- Inside a robot joint's drive: parts the greased reducer from the dry motor, lines the two up, and carries the rotor's front bearing.
- Datum: motor axis; z = 0 where reducer and motor housing meet; z grows into the motor.
- Bores for it: Ø60 in the reducer, down to a step at z = -4.5; Ø60 in the motor housing, up to a step at z = 2.5.
- Gears turn in front, out to 25.2 mm radius, up to z = -1.5.
- Shaft Ø10, up to 3,030 rpm. Ball bearing 10 x 19 x 5 at z = 3.5 to 8.5; lip seal 10 x 17 x 3 in front of it.
- Windings begin at z = 3.5, outside 18 mm radius. A cupped rotor turns round the bearing, 13.5 mm inside radius.
- A wave washer pushes the rotor, and this part, towards the reducer.
- Three in each arm, 900 a year.

One part that sits in both bores lines them up without a fit between the housings themselves. It has 0.04 mm of play on Ø60 and is turned from 6061 bar, with the bearing seat on the same axis.

The gears set the front: the web begins at z = -1, half a millimetre behind them, and only a 3 mm rim runs forward round them to the reducer's step. The web ends at z = 2.4. That leaves 0.1 mm to the motor's step, so the two housings close on each other, and the washer holds the shield forward.

A Ø22 hub carries the bearing into the cupped rotor with 2.5 mm to spare all round. The seal lies just in front, in a Ø17 seat.

Grease could also creep round the outside, so the rim has a groove 0.8 mm deep for an O-ring of 1 mm cord, squeezed by 20 %.

The model, in OpenSCAD:

```openscad
// Large bearing shield.

$fn = 180;

FIT = 0.04;
LEAD = 0.3;

motor_d = 60;        // motor housing and rear cover
shield_d = motor_d;

SHIELD_Z = [-4.5, 2.5];
SHIELD_WEB_Z = -1;
SHIELD_RIM = 3;
SHIELD_PLAY = 0.1;
HUB_D = 22;
LIP_D = 14;
INPUT_SEAL = [10, 17, 3];
INPUT_SEAL_Z = 0.3;
O_RING_GROOVE = [1.3, 0.8];
O_RING_Z = -3.3;
BALL_BEARING = [10, 19, 5];
FRONT_BEARING_Z = 3.5;

function point(c) = [c[0], c[1]];

// The point at a distance from a, towards b.
function along(a, b, distance) = a + (b - a) * distance / norm(b - a);

// Half section for a revolve about z. A corner is [r, z] or [r, z, chamfer].
module section(corners) {
    n = len(corners);
    polygon([
        for (i = [0 : n - 1])
            let (
                c = corners[i],
                p = point(c),
                before = point(corners[(i + n - 1) % n]),
                after = point(corners[(i + 1) % n])
            )
            each len(c) == 3 ? [along(p, before, c[2]), along(p, after, c[2])] : [p]
    ]);
}

// Centres the motor on the reducer and shuts the grease in. The wave washer keeps it forward, on the reducer's step.
module shield() {
    r = (shield_d - FIT) / 2;
    front = SHIELD_Z[0];
    back = SHIELD_Z[1] - SHIELD_PLAY;
    outer = BALL_BEARING[1];
    width = BALL_BEARING[2];
    rim = shield_d / 2 - SHIELD_RIM;
    root = shield_d / 2 - O_RING_GROOVE[1];
    hub = FRONT_BEARING_Z + width;
    seal = INPUT_SEAL[1] / 2;
    groove = [
        [r, O_RING_Z],
        [root, O_RING_Z],
        [root, O_RING_Z + O_RING_GROOVE[0]],
        [r, O_RING_Z + O_RING_GROOVE[0]]
    ];

    rotate_extrude()
        section([
            [LIP_D / 2, SHIELD_WEB_Z],
            [rim, SHIELD_WEB_Z],
            [rim, front, LEAD],
            [r, front, LEAD],
            each groove,
            [r, back, LEAD],
            [HUB_D / 2, back],
            [HUB_D / 2, hub, LEAD],
            [outer / 2, hub, LEAD],
            [outer / 2, FRONT_BEARING_Z],
            [seal, FRONT_BEARING_Z, 0.2],
            [seal, INPUT_SEAL_Z],
            [LIP_D / 2, INPUT_SEAL_Z]
        ]);
}

shield();
```
